The motors and circuit board of a pool robot sit in a plastic box with a screwed cover. One seal has to keep the joint dry.

- Groove in the box's rim: 3.6 mm wide and 2 mm deep. Its centre line is a rectangle of 260 × 76 mm with 8 mm corner radii.
- The cover is flat and closes face to face on the rim. Fourteen screws hold it, no more than 66 mm apart.
- Water at 5 m depth presses with 49 kPa from outside, for hours at a time; the air inside may reach 70 °C.
- The seal is laid in by hand on the assembly line and must lie in the groove by itself.
- Needed: 40,000 a year.

A cord cut and joined would put a weak spot in the one seal that matters, so the gasket is pressed as an endless loop, in NBR, already in the groove's shape. It drops in and lies still.

The section is 2.4 mm wide and 2.5 mm high. The closed groove is 2 mm deep, so the rubber is squeezed by 0.5 mm, or 20 %. That leaves something in hand where the cover bows between screws. Rubber does not compress, it spreads: 2.4 × 2.5 = 6.0 mm² goes into 3.6 × 2 = 7.2 mm², 83 % full, and the cover can still close face to face.

Top and bottom are flat and do the sealing. The mould parts halfway up the sides, so no flash lies on either sealing face.

The part in CadQuery (millimetres):

```python
"""Box gasket."""

import cadquery as cq

BOX_X = 130
BOX_Y = 38
GASKET_W = 2.4
GASKET_H = 2.5


def oblong(a, b, r):
    """A rounded rectangle of half sizes a and b."""
    return cq.Sketch().rect(2 * a, 2 * b).vertices().fillet(r).reset()


def gasket_band(width):
    outer = oblong(BOX_X + width / 2, BOX_Y + width / 2, 8 + width / 2)
    inner = oblong(BOX_X - width / 2, BOX_Y - width / 2, 8 - width / 2)
    return outer.face(inner, mode="s")


def make_box_gasket():
    return cq.Workplane("XY").placeSketch(gasket_band(GASKET_W)).extrude(GASKET_H)


result = make_box_gasket()
```
